Close the upper end of a welded router frame's leg, a steel tube of 100 x 80 mm with a 4 mm wall and 6 mm outside corners, so that dust and spilt water stay out. On the two rear legs a cross tube 30 mm wide also lies on top, flush with the leg's rear face and reaching 70 mm in from its inner face; it brings down up to 1.5 kN and is welded on. There are four legs to a machine, so 1200 a year, and all are painted with the frame.

A flat plate is enough, because the cross tube crosses the leg's inner wall and, as a beam between two legs, presses hardest there. That wall carries most of the 1.5 kN, and the plate on it is squeezed, not bent. I make it 3 mm thick in S235, which welds to the leg and takes the same paint.

The outline is 98 x 78 mm, 1 mm inside the tube all round. It rests on 3 mm of the 4 mm wall and leaves a small step where the weld can run without standing proud of the leg's sides. The 5 mm corners follow the tube's 6 mm corners at the same distance.

Laser cutting gives that outline in one pass, with no holes or bends. One plate serves front and rear legs.

The model, in build123d:

```python
"""Leg cap."""

from build123d import *

LEG = (100, 80, 4)
CAP_T, CAP_INSET = 3, 2
section = LEG

with BuildPart() as cap:
    with BuildSketch():
        RectangleRounded(section[0] - CAP_INSET, section[1] - CAP_INSET, 5)
    extrude(amount=CAP_T)

result = cap.part
```
